On the back of a patient's wrist a small box must hold an air distributor and pass any pull on its hose into the glove's cloth; this is the half next to the cloth. From the box's centre, x toward the little finger and y toward the fingertips, the distributor's 6 mm barrel runs along x at y = 1.5 mm, 6 mm above the cloth. It leaves on the +x side, with an 8.4 mm collar from x = 14.9 to 16.4. A 5 mm tube leaves at -x, and two more leave forward: one straight from x = 1, one from x = -6 splayed 35 degrees toward the thumb; they dip 4 and 3.3 degrees toward the cloth. The cloth offers room from x = -21 to 19 and back to y = -12. A lid closes the box from above and must come off for service. Sweat; 20,000 a year.

The hose's pull arrives at the collar, so I put the +x wall right behind it: in a box 36 mm long with 1.4 mm walls, the wall's inner face is 0.2 mm from the collar. The base is 22 mm wide and 6 mm high, which puts its rim on the distributor's axis. Barrel and tubes therefore drop into half-round notches and need no threading. The forward notches are 6.6 mm wide, to leave the 5 mm tubes 0.8 mm of play all round; their dip takes about 0.7 mm of it at the wall's outer face.

Six holes of 1.4 mm in the floor, in three pairs, let it be sewn on like a button. Two bosses behind the barrel, at x = ±9, take 2.2 mm tapping screws from the lid. They rise 1.2 mm above the rim. Corners of 4 mm keep it from catching on sleeves, and a 2 mm edge round the floor keeps it from chafing the cloth.

ABS, injection moulded and parted at the rim, needs no slides, since every notch opens upward.

CAD program (FreeCAD, mm):

```python
"""Wrist box base, built upside down: its rim is on z = 0, and its floor's outer face, on the cloth, at z = 6."""

import math
import FreeCAD as App
import Part
from FreeCAD import Vector

DRAFT = 1
SEW_HOLE_D, SEW_PITCH = 1.4, 4.5
TUBE_D = 5
DISTRIBUTOR_Y = 1.5
DISTRIBUTOR_D = 6
BRANCHES = {"Middle": (1, 0), "Index": (-6, 35)}  # x, splay
BOX_L = 36
BOX_W = 22
BOX_H = 6
BOX_R = 4
BOX_WALL = 1.4
BOX_SCREWS = [(-9, -5), (9, -5)]
BOX_BOSS = -1.2


def tan(degrees):
    return math.tan(math.radians(degrees))


def rod(d, start, end):
    """A cylinder along y."""
    return Part.makeCylinder(d / 2, end - start, Vector(0, start, 0), Vector(0, 1, 0))


def rounded_rectangle(length, width, radius, z):
    x, y = length / 2 - radius, width / 2 - radius
    centres = [(x, y), (-x, y), (-x, -y), (x, -y)]
    arcs = [Part.makeCircle(radius, Vector(cx, cy, z), Vector(0, 0, 1), 90 * i, 90 * i + 90)
            for i, (cx, cy) in enumerate(centres)]
    edges = []
    for arc, following in zip(arcs, arcs[1:] + arcs[:1]):
        edges += [arc, Part.makeLine(arc.Vertexes[-1].Point, following.Vertexes[0].Point)]
    return Part.Wire(edges)


def drafted(length, width, radius, low, high, draft=DRAFT):
    """A rounded block that narrows from z = low toward z = high."""
    inset = abs(high - low) * tan(draft)
    wires = [rounded_rectangle(length - 2 * less, width - 2 * less, radius, z) for z, less in ((low, 0), (high, inset))]
    return Part.makeLoft(wires, True, True)


def post(d, low, high, draft=DRAFT):
    """A round boss or core pin that narrows from z = low toward z = high."""
    height = abs(high - low)
    return Part.makeCone(d / 2, d / 2 - height * tan(draft), height, Vector(0, 0, low), Vector(0, 0, math.copysign(1, high - low)))


def tray(length, width, height, radius, wall, edge, draft=DRAFT):
    """An open moulded shell: floor on z = 0, rim at z = height."""
    blocks = []
    for inset in (0, wall):
        block = drafted(length - 2 * inset, width - 2 * inset, radius - inset, height, inset, draft)
        floor_edges = [e for e in block.Edges if abs(e.CenterOfMass.z - inset) < 0.001]
        blocks.append(block.makeFillet(max(edge - inset, 0.4), floor_edges))
    return blocks[0].cut(blocks[1])


def branch_at(name):
    """Where a branch leaves the distributor's axis; y runs along it."""
    x, splay = BRANCHES[name]
    return App.Placement(Vector(x, 0, 0), App.Rotation(Vector(0, 0, 1), splay))


def box_notches():
    """The ways through the wrist box's rim, for the distributor and three of its tubes."""
    axis = App.Placement(Vector(0, DISTRIBUTOR_Y, 0), App.Rotation())
    across = App.Placement(Vector(0, DISTRIBUTOR_Y, 0), App.Rotation(Vector(0, 0, 1), -90))
    ahead = [rod(TUBE_D + 1.6, BOX_W / 4, BOX_W / 2 + 3.5).transformed((axis * branch_at(name)).toMatrix()) for name in ("Middle", "Index")]
    return [
        rod(DISTRIBUTOR_D, BOX_L / 2 - 3, BOX_L / 2 + 0.5).transformed(across.toMatrix()),
        rod(TUBE_D + 0.4, -BOX_L / 2 - 0.5, 3 - BOX_L / 2).transformed(across.toMatrix()),
        *ahead,
    ]


def box_half():
    """A half of the wrist box, with its parting on z = 0."""
    half = tray(BOX_L, BOX_W, BOX_H, BOX_R, BOX_WALL, 2)
    half = half.translated(Vector(0, 0, -BOX_H)).rotated(Vector(0, 0, 0), Vector(0, 1, 0), 180)
    for notch in box_notches():
        half = half.cut(notch)
    return half


base = box_half()
for x, y in BOX_SCREWS:
    base = base.fuse(post(4.8, BOX_H - 1, BOX_BOSS).translated(Vector(x, y, 0)))
    base = base.cut(post(1.8, BOX_BOSS, BOX_H - 0.9, 0.55).translated(Vector(x, y, 0)))
for x, y in ((-11, 5.5), (11, 5.5), (0, -5.5)):
    for dx in (-SEW_PITCH / 2, SEW_PITCH / 2):
        base = base.cut(Part.makeCylinder(SEW_HOLE_D / 2, 4 * BOX_WALL, Vector(x + dx, y, BOX_H - 2 * BOX_WALL)))

result = base
Part.show(result)
```
